- One push key on a robot's hand grip, worked with a gloved finger and told from its neighbours by touch.
- Datum: centre of its window, on the panel's back face.
- Panel: 2.5 mm thick; round window of 10 mm. The key goes in from behind and must not fall out in front.
- Switch: its top is 3.1 mm behind the datum; 6 N, 0.7 mm travel.
- A soft sealing sheet lies from 1.8 to 2.8 mm behind the datum. Its 2.1 mm hole must close round whatever passes through.
- Next keys: centres 12 mm away, each reaching 5.65 mm toward this one.
- A hand laid flat on the panel must not trigger it.
- Dust, splashes and skin oil.
- 1,500 a year.

Touch comes first: a round cap of 9.5 mm leaves 0.25 mm all round in its window and feels different from a square one. It stands 0.4 mm proud. The switch needs 0.7 mm, so a flat palm bottoms on the panel before the key works, while a fingertip can follow it in.

A 1 mm brim behind the panel, 11.3 mm across, keeps it captive. It stays 0.7 mm from the next key, and at full travel 0.1 mm off the sealing sheet.

The stem reaches the switch. It is 2.4 mm thick at its tip, so the 2.1 mm hole in the sheet grips it.

ABS is moulded in one shot. The cap is hollowed from behind to walls of about 1.2 mm and a 1.4 mm top, as a solid one would sink. Its sides have 2° of draft.

CAD program (CadQuery, mm):

```python
"""Round key. A hollow key cap: its brim lies behind the panel, its stem on the switch. It stands out less than its travel, so a flat hand doesn't work it."""

import math

import cadquery as cq

BOARD = 1.6
SPACER = 5
PANEL_Y = 28.7
GRIP_WALL = 2.5
CORE_FLATS = 28
KEY_SIZE = 9.5
KEY_PROUD = 0.4
SWITCH_HIGH = 2.5


def half_turned(points):
    """The solid of revolution about Z of an outline given as (radius, z)."""
    return cq.Workplane("XZ").polyline(points).close().revolve(360, (0, 0), (0, 1))


KEY_BOARD_Y = CORE_FLATS / 2 + SPACER
KEY_STEM = PANEL_Y - GRIP_WALL - KEY_BOARD_Y - BOARD - SWITCH_HIGH

radius = KEY_SIZE / 2
top = GRIP_WALL + KEY_PROUD
slope = math.tan(math.radians(2))
edge = 0.4

cap = half_turned([
    (0, -1),
    (radius + 0.9, -1),
    (radius + 0.9, 0),
    (radius, 0),
    (radius - (top - edge) * slope, top - edge),
    (radius - top * slope - edge, top),
    (0, top),
])

depth = GRIP_WALL + KEY_PROUD - 0.4
hollow = half_turned([
    (0, -1),
    (radius - 1.2, -1),
    (radius - 1.2 - depth * slope, depth - 1),
    (0, depth - 1),
])

stem = half_turned([(0, -KEY_STEM), (2.4 / 2, -KEY_STEM), (2.7 / 2, GRIP_WALL), (0, GRIP_WALL)])

result = cap.cut(hollow).union(stem)
```
